The cutting-height dial on top of a mower turns a cam down in the wet cutter well. Design the shaft between them. Heights are from the top of the boss it runs in.

- Boss: 8.25 mm bore, 18 mm long. Its top has a gland 10.45 mm wide and 2.2 mm deep for a 7.8 × 1.5 O-ring, fitted from above after the shaft is in. A washer 1.6 mm thick covers it.
- Cam: underside at −65. Its bore has a flat 3 mm from the axis up to −51.
- Dial: comes down blind with the cover. Its bore, with the same flat on the same side, starts at +9.5 and is free to +31.

The cutter's weight hangs on the cam with about 17 N, several times that after a bump. Turning takes about 0.15 N m. IPX5; 20,000 a year.

The shaft hangs from the boss and the cam hangs from the shaft, so each needs a stop. An E-clip above the washer and another under the cam do this, in grooves 7 mm in diameter. Even 100 N is a light load for them.

I turn it from 8 mm bright stainless bar, which suits both the wet well and the seal. It is 91 mm long. Flats milled at each end, on the same side, drive cam and dial. The upper one reaches 12.5 mm into the dial.

The O-ring's path shapes the rest. It has to slide down past the end, the flat and the clip groove without being cut. So the top has a 15° cone with rounded edges, and the flat runs out at 30°. The groove's lower edge, which carries no load, is eased at 20°. Between groove and lower flat the bar stays fully round for bearing and seal.

The model, in build123d:

```python
"""Dial shaft. Here z is measured from the ground, and the top of the boss lies at 186. The greased O-ring goes on over the cone at its upper end; the dial slides on to the flat there as the cover comes down."""

import math
from build123d import *

CLIP_7 = (7, 14, 0.9)
CLIP_PLAY = 0.05
CAM_Z = 121
DIAL_SHAFT_D = 8
DIAL_SHAFT_Z = (117, 208)
DIAL_FLAT = 3
DIAL_FLATS = (135, 193)  # where the lower flat ends and the upper begins
SHAFT_LEAD_IN = (2, 15, 1)  # for the shaft's O-ring, ISO 3601-2: length, angle and edge radius
GLAND_LEAD_IN = (0.8, 20)  # the same at the gland's mouth, and at the unloaded edge of the clip groove that the ring passes
FLAT_RAMP = 30  # degrees, at which the upper flat runs out, so that the O-ring meets no step
ROOF_BOSS = (168, 186)
WASHER_8 = (8.4, 16, 1.6)  # ISO 7089


def slope(degrees):
    return math.tan(math.radians(degrees))


def outline(corners, inset=0, level=(0, 0)):
    """The wire round anticlockwise corners (x, y, radius), moved inward by inset, on a level (z, rise along y)."""
    stretch = math.hypot(1, level[1])
    spots = [Vector(x, y * stretch) for x, y, _ in corners]
    bends = []
    for k, (spot, (_, _, r)) in enumerate(zip(spots, corners)):
        a, b = (spot - spots[k - 1]).normalized(), (spots[(k + 1) % len(spots)] - spot).normalized()
        turn = math.atan2(a.cross(b).Z, a.dot(b))
        inward = Vector(-a.Y - b.Y, a.X + b.X).normalized()
        spot += inward * (inset / math.cos(turn / 2))
        r = max(r - math.copysign(1, turn) * inset, 0.3) if r else 0
        reach = r * abs(math.tan(turn / 2))
        bends.append((spot - a * reach, spot + inward * math.copysign(r / math.cos(turn / 2) - r, turn), spot + b * reach, r))
    edges = []
    for (start, middle, end, r), after in zip(bends, bends[1:] + bends[:1]):
        if r:
            edges.append(Edge.make_three_point_arc(start, middle, end))
        edges.append(Edge.make_line(end, after[0]))
    return Plane((0, 0, level[0]), (1, 0, 0), (0, -level[1], 1)) * Wire(edges)


def slab(x0, x1, y0, y1, z0, z1):
    return Solid.make_box(x1 - x0, y1 - y0, z1 - z0, Plane((x0, y0, z0)))


def spun(profile):
    """A half section (r, z) or (r, z, radius), revolved about z."""
    return Solid.revolve(Face(Plane.XZ * outline([(*p, 0)[:3] for p in profile])), 360, Axis.Z)


def clip_groove(clip, z):
    """A DIN 6799 groove that starts at z."""
    return spun([(clip[0] / 2, z), (clip[0], z), (clip[0], z + clip[2] + CLIP_PLAY), (clip[0] / 2, z + clip[2] + CLIP_PLAY)])


DIAL_GROOVES = (CAM_Z - CLIP_7[2] - CLIP_PLAY, ROOF_BOSS[1] + WASHER_8[2])

r, (foot, top), (lead, angle, edge_r) = DIAL_SHAFT_D / 2, DIAL_SHAFT_Z, SHAFT_LEAD_IN
with BuildPart() as shaft:
    add(spun([(0, foot), (r - 0.5, foot), (r, foot + 0.5), (r, top - lead, edge_r), (r - lead * slope(angle), top, edge_r / 2), (0, top)]))
    add([clip_groove(CLIP_7, z) for z in DIAL_GROOVES], mode=Mode.SUBTRACT)
    (lead, angle), z = GLAND_LEAD_IN, DIAL_GROOVES[1]
    add(spun([(r, z - lead), (r, z), (r - lead * slope(angle), z)]), mode=Mode.SUBTRACT)
    add(slab(DIAL_FLAT, r, -r, r, foot, DIAL_FLATS[0]), mode=Mode.SUBTRACT)
    with BuildSketch(Plane.XZ):
        Polygon((DIAL_FLAT, DIAL_FLATS[1]), (DIAL_FLAT + r, DIAL_FLATS[1] - r / slope(FLAT_RAMP)), (DIAL_FLAT + r, top), (DIAL_FLAT, top), align=None)
    extrude(amount=r, both=True, mode=Mode.SUBTRACT)

result = shaft.part
```
